Magnet body of a 24 V spring-applied holding brake in a motor. Datum: the pole face and shaft axis.
- Coil: a ring 69.2 to 87.8 mm across, 13 mm long, potted in; leads leave at 0°.
- Armature: 57 to 106 mm across, 0.2 mm away. It must be pulled against 430 N.
- Six springs, 6.8 mm across and 15 mm long as fitted, push the armature from a 98 mm circle, at 25° and every 60°.
- Three posts stand on the pole face on a 95 mm circle, at 55° and every 120°; their M4 screws enter 11.2 mm.
- Housing: seat 18 mm behind the datum, in a 110 H8 bore 4 mm deep. Four M4 screws on a 102 mm circle, from 70°, enter 8 mm. A 3 mm pin at 50 mm radius, 115°, sets the angle.
- A bearing boss, up to 55.5 mm across, fills the middle.
- 6,000 a year.

Mild steel S235 carries the flux well enough and machines cheaply. The body is a ring 109.94 mm outside, 57 mm inside and 18 mm long, so hollow bar saves drilling out the core. The outside leaves 0.06 mm in the housing's bore, and the 57 mm bore clears the bearing boss.

A ring pocket from 69 to 88 mm, 14 mm deep, takes the coil with potting round it. It leaves an inner and an outer pole, joined by 4 mm of floor. A 5 mm slot at 0° lets the leads out through the rim.

The springs sit in the wider outer pole. Their pockets are 7.2 mm across and 14.8 mm deep, which with the 0.2 mm gap gives the fitted 15 mm.

Post threads are 12.5 mm deep and housing threads 10.5 mm, each more than its screw uses. They lie between the spring pockets. The pin's hole is 6 mm deep, so an 8 mm pin stands 2 mm proud.

CAD program (OpenSCAD, mm):

```openscad
// Brake yoke. The pole faces lie on z = 0; the slot on X lets the coil's leads out.

$fn = 96;
FINE = 360;  // facets of the large rings
eps = 0.01;

LEAD_IN = 0.5;
TAP_DRILL = [[3, 2.5], [4, 3.3], [5, 4.2], [8, 6.8]];
BRAKE_SCREW_CIRCLE = 102;
BRAKE_SCREW_ANGLE = 70;
YOKE_D = 110;
YOKE_BORE = 57;
YOKE_L = 18;
YOKE_PLAY = 0.06;
COIL_POCKET = [69, 88];
COIL_POCKET_DEPTH = 14;
COIL_SLOT_W = 5;
BRAKE_CIRCLE = 95;
SPACER_ANGLE = 55;
SPRING_CIRCLE = 98;
SPRING_ANGLE = 25;
BRAKE_GAP = 0.2;
SPRING_L = 15;
SPRING_POCKET_D = 7.2;
SPRING_POCKET_DEPTH = SPRING_L - BRAKE_GAP;
// tapped and drilled depth
YOKE_THREADS_SPACER = [12.5, 15];
YOKE_THREADS_HOUSING = [10.5, 13];
PIN_D = 3;
PIN_L = 8;
PIN_PROUD = 2;
PIN_RADIUS = 50;
PIN_ANGLE = 115;

function polar(radius, angle) = [radius * cos(angle), radius * sin(angle)];

// Evenly spaced places on a pitch circle.
function circle_of(diameter, count, start = 0) =
    [for (k = [0 : count - 1]) polar(diameter / 2, start + 360 * k / count)];

// How far a drafted wall moves over its depth.
function lean(depth, angle) = depth * tan(angle);

// A ring that stands on z = 0, with all edges broken.
module ring(bore, outside, length, edge) {
    a = bore / 2;
    b = outside / 2;
    rotate_extrude($fn = FINE)
        polygon([
            [a + edge, 0], [b - edge, 0], [b, edge], [b, length - edge],
            [b - edge, length], [a + edge, length], [a, length - edge], [a, edge]
        ]);
}

// A blind hole that goes down from z = 0 and ends in the drill's point.
module tapped_hole(thread, depths) {
    d = lookup(thread, TAP_DRILL);
    rotate_extrude()
        polygon([
            [0, eps], [thread / 2, eps], [thread / 2, -depths[0]], [d / 2, -depths[0]],
            [d / 2, -depths[1]], [0, -depths[1] - lean(d / 2, 31)]
        ]);
}

module coil_pocket() {
    translate([0, 0, -eps])
        linear_extrude(COIL_POCKET_DEPTH + eps)
            difference() {
                union() {
                    circle(d = COIL_POCKET[1], $fn = FINE);
                    translate([YOKE_D / 2, 0])
                        square([YOKE_D - COIL_POCKET[0], COIL_SLOT_W], center = true);
                }
                circle(d = COIL_POCKET[0], $fn = FINE);
            }
}

BRAKE_SCREWS = circle_of(BRAKE_SCREW_CIRCLE, 4, BRAKE_SCREW_ANGLE);
YOKE_PIN = polar(PIN_RADIUS, PIN_ANGLE);
SPACERS = circle_of(BRAKE_CIRCLE, 3, SPACER_ANGLE);
SPRINGS = circle_of(SPRING_CIRCLE, 6, SPRING_ANGLE);

module yoke() {
    difference() {
        ring(YOKE_BORE, YOKE_D - YOKE_PLAY, YOKE_L, LEAD_IN);
        coil_pocket();
        for (p = SPRINGS)
            translate([p.x, p.y, -eps])
                cylinder(d = SPRING_POCKET_D, h = SPRING_POCKET_DEPTH + eps);
        for (p = SPACERS)
            translate(p)
                rotate([180, 0, 0])
                    tapped_hole(4, YOKE_THREADS_SPACER);
        for (p = BRAKE_SCREWS)
            translate([p.x, p.y, YOKE_L])
                tapped_hole(4, YOKE_THREADS_HOUSING);
        translate([YOKE_PIN.x, YOKE_PIN.y, YOKE_L - (PIN_L - PIN_PROUD)])
            cylinder(d = PIN_D, h = PIN_L - PIN_PROUD + eps);
    }
}

yoke();
```
